Two stepper motors in a robot arm, each 42 mm square and about 0.28 kg, need the same mounting plate, so 100 are wanted a year. The motor has a 22 mm pilot, 2 mm high, and M3 threads on a 31 mm square. The plate rests on M4 threads at ±12 mm and ±27 mm from the motor's axis. In one place the motor drives a belt along the 12 mm direction and must shift by ±1.5 mm to tension it; the belt pulls with up to 33 N. There, at the end of a stroke, two ears of a moving plate can come down to this plate's level. Their nearest corners lie 20 mm along the belt and 32 mm to either side. In the other place the motor turns a shaft through a coupling.

One flat plate serves both places if the belt adjustment is built in. Its four fixing holes are slots, 4.5 mm wide with 3 mm between end centres, which give the ±1.5 mm. The coupled motor is screwed down through the same slots.

At 44 x 68 mm the plate just covers the motor and the outer fixings. Square corners would reach 22 mm along the belt and 34 mm to the side, into the ears' space. A corner radius of 12 mm brings the edge back to 16.6 mm at the 32 mm line, and still leaves over 3 mm of metal round the slots.

The belt's 33 N is light work for 3 mm of 6061, and the pilot hole of 22.3 mm centres the motor. Every feature goes straight through, so the laser cuts the whole part and tumbling breaks its edges.

CAD program (CadQuery, mm):

```python
"""Motor plate."""

import cadquery as cq

CLEAR = {2: 2.4, 2.5: 2.9, 3: 3.4, 4: 4.5, 5: 5.5, 6: 6.6}


def corners(dx, dy, x=0, y=0):
    return [(x + i * dx, y + j * dy) for i in (-1, 1) for j in (-1, 1)]


MOTOR_PLATE, MOTOR_PLATE_FEET, BELT_ADJUST = (44, 68, 3), (12, 27), 3
MOTOR_PLATE_R = 12  # the moving plate's ears pass its corners at the end of the stroke
NEMA17 = (42, 40, 4, 22, 5, 20, 3, 31)


def motor_holes(motor):
    return corners(motor[7] / 2, motor[7] / 2)


result = (
    cq.Workplane("XY")
    .box(*MOTOR_PLATE, centered=(True, True, False))
    .edges("|Z")
    .fillet(MOTOR_PLATE_R)
    .faces(">Z")
    .workplane(origin=(0, 0, 0))
    .hole(NEMA17[3] + 0.3)
    .faces(">Z")
    .workplane(origin=(0, 0, 0))
    .pushPoints(corners(*MOTOR_PLATE_FEET))
    .slot2D(BELT_ADJUST + CLEAR[4], CLEAR[4])
    .cutThruAll()
    .faces(">Z")
    .workplane(origin=(0, 0, 0))
    .pushPoints(motor_holes(NEMA17))
    .hole(CLEAR[3])  # NEMA 17 face
)
```
